Closes the mouth end of a furnace head and carries the heater inside. Datum: the sleeve's end plane, z outwards; angles about z from straight down. Sizes in mm.
- Sleeve: Ø60 outside, Ø58 inside, weld bead inside at 18°. An M3 screw enters at 33.75°, z −4.5, reaches in to radius 24.4, and also earths the cap.
- Heater can: Ø42, ends at z −1.5, about 325 °C; must not touch.
- Its support plate bolts on at z −8: three M3 screws at radius 25.5, at 60°, 180° and 300°, entering 4.6.
- Ceramic tube: lip face at z −1.5, nose Ø27.5 up to z 0.5, mouth Ø25 to stay open.
- Gasket between lip and cap: Ø34, 2.5 thick as fitted.
- The cap reaches 135 °C. 3,000 a year.

Round, threaded and at 135 °C: the cap is turned from aluminium 6061-T6, then drilled and tapped. Threads stay free of anodising so that the screw earths it.

A Ø57.6 spigot, 8 mm long, enters the sleeve with 0.2 mm all round, and a 0.8 mm deep scallop at 18° passes the weld bead. The pocket is Ø44, which keeps 1 mm of air round the can. The wall between is 6.8 mm thick, room for the radial screw and the three support threads, tapped 7 mm deep.

The gasket lies in a Ø34.4 recess with its floor at z 1, which gives the 2.5 mm from the lip. The nose ends 0.5 mm short of that floor, so the ceramic never bears on metal. The outer face is at z 5. The Ø25 opening is chamfered 0.5 mm, to guide the tool.

CAD program (OpenSCAD, mm):

```openscad
// Front cap.

$fn = 192;

M3 = 3;
M3_CORE = 2.5;
GUARD_D = 60;
GUARD_T = 1;
VENT_STEP = 22.5;
GUARD_SEAM = 18;  // the seam's angle
RELIEF_D = 8;
RELIEF = 0.8;  // the spigot's relief for the seam's bead
CAP_T = 5;
MOUTH_D = 25;
EDGE = 0.5;
SEAM_EDGE = 0.3;
SPIGOT_D = GUARD_D - 2 * GUARD_T - 0.4;
SPIGOT_L = 8;
POCKET_D = 44;
CAP_SCREW_ANGLE = 1.5 * VENT_STEP;  // a screw from below holds, keys and earths the cap
CAP_SCREW_IN = 4.5;
SUPPORT_R = 25.5;
SUPPORT_ANGLES = [60, 180, 300];
CAP_TAP = 7;
CAP_DRILL = 9;
GASKET_SEAT = 34.4;
GASKET_RECESS = 1;

eps = 0.01;

// A place on a tube about z, facing outward.
module radial(angle, z, radius) {
    rotate([0, 0, angle]) translate([radius, 0, z]) rotate([0, 90, 0]) children();
}

// z = 0 is the shoulder that meets the guard.
module cap_blank() {
    r = GUARD_D / 2;
    s = SPIGOT_D / 2;
    difference() {
        rotate_extrude()
            polygon([
                [0, CAP_T],
                [r - EDGE, CAP_T],
                [r, CAP_T - EDGE],
                [r, SEAM_EDGE],
                [r - SEAM_EDGE, 0],
                [s, 0],
                [s, EDGE - SPIGOT_L],
                [s - EDGE, -SPIGOT_L],
                [POCKET_D / 2, -SPIGOT_L],
                [POCKET_D / 2, 0],
                [GASKET_SEAT / 2, 0],
                [GASKET_SEAT / 2, GASKET_RECESS],
                [0, GASKET_RECESS]
            ]);

        rotate([0, 0, GUARD_SEAM])
            translate([s - RELIEF + RELIEF_D / 2, 0, -SPIGOT_L - eps])
                cylinder(d = RELIEF_D, h = SPIGOT_L + eps);

        radial(CAP_SCREW_ANGLE, -CAP_SCREW_IN, s)
            translate([0, 0, -SPIGOT_L])
                cylinder(d = M3, h = SPIGOT_L + eps);
    }
}

module mouth() {
    translate([0, 0, GASKET_RECESS - 1])
        cylinder(d = MOUTH_D, h = CAP_T - GASKET_RECESS + 2);
    translate([0, 0, CAP_T - EDGE - eps])
        cylinder(r1 = MOUTH_D / 2 - eps, r2 = MOUTH_D / 2 + EDGE + eps, h = EDGE + 2 * eps);
}

module support_screw() {
    translate([0, 0, -SPIGOT_L - eps]) {
        cylinder(d = M3, h = CAP_TAP + eps);
        cylinder(d = M3_CORE, h = CAP_DRILL + eps);
    }
}

difference() {
    cap_blank();
    mouth();
    for (a = SUPPORT_ANGLES)
        rotate([0, 0, a]) translate([SUPPORT_R, 0, 0]) support_screw();
}
```
